- Two servo brackets lie side by side in a narrow hull. This part holds both rear ends down on their rest.
- Datum: the brackets' top faces at Z 0, the centre plane at Y 0, and X aft.
- Each bracket's top runs from 7.4 to 16.4 mm either side of the centre plane. It ends at X +3.2, with its corner rounded by 2.2 mm. A board pad begins 8 mm ahead of X 0.
- The control board on that pad reaches back to X −3.8, between Z +2.1 and +3.7. Behind the brackets a wall of the hull stands at X +3.7, 14 mm to either side of the centre plane.
- An M3 insert lies between the brackets, its top at X +3.1, Z −10.7. It leans 12° forward, because the screwdriver comes through a hatch opening further ahead.
- Load: either servo can stall at 0.9 N m. Its bracket is held 57 mm apart, front to rear, so each rear end lifts with up to 16 N.
- Dry cabin.
- Five a year.

A bar across both brackets, with one screw between them, does the job. It is 30.8 mm long, so it covers 8 mm of each bracket, and 6.5 mm wide, which leaves about 0.5 mm to the control board in front and to the wall behind.

The leaning screw settles the section. On a flat bar its head would bear on one edge and bend the screw. So the top slopes by 12°, from 3.3 mm thick in front to 4.7 behind, and the 3.4 mm hole is drilled square to it.

With 16 N at the very end of the bar, the section through the hole sees 16 × 15.4 / (3.1 × 4² / 6) = 30 MPa, which is low for brass.

The screw itself bends the bar more, for it pulls it into the 14.8 mm gap between the brackets. At 0.15 N m it pulls with about 0.15 / (0.2 × 0.003) = 250 N, and the same section sees 125 × 7.4 / (3.1 × 4² / 6) = 112 MPa. Together that is 142 MPa, under the 170 MPa that half-hard C360 bears at the least before it yields, and 250 N is ample against a lift of 32 N. So the screw is tightened to 0.15 N m and no further.

The section is the same all along, so the part is sawn from a bevelled strip of C360, drilled in a jig and tumbled. Such a strip is not sold, so its bevel is milled first, in one set-up, on a 170 mm length of half-hard bar that yields a year's five.

CAD program (CadQuery, mm):

```python
"""Bracket clamp."""

import math
import cadquery as cq

LOW_DOWN = 16
FIN_EARS = LOW_DOWN + 0.4
CLAMP_W = 6.5
CLAMP_T = 4
CLAMP_LEAN = 12
CLAMP_L = 2 * (FIN_EARS - 1)
CLEAR = {1.4: 1.6, 1.6: 1.8, 2: 2.4, 2.5: 2.9, 3: 3.4}  # clearance holes by thread


def clamp_section():
    """x and z of the strip's corners; its top is square to the screw."""
    rise = CLAMP_W / 2 * math.tan(math.radians(CLAMP_LEAN))
    return [(-CLAMP_W / 2, 0), (CLAMP_W / 2, 0), (CLAMP_W / 2, CLAMP_T + rise), (-CLAMP_W / 2, CLAMP_T - rise)]


screw_hole = (
    cq.Workplane("XY", origin=(0, 0, CLAMP_T))
    .transformed(rotate=(0, -CLAMP_LEAN, 0))
    .circle(CLEAR[3] / 2)
    .extrude(2 * CLAMP_T, both=True)
)

clamp = (
    cq.Workplane("XZ")
    .polyline(clamp_section())
    .close()
    .extrude(CLAMP_L / 2, both=True)
    .cut(screw_hole)
)

result = clamp
```
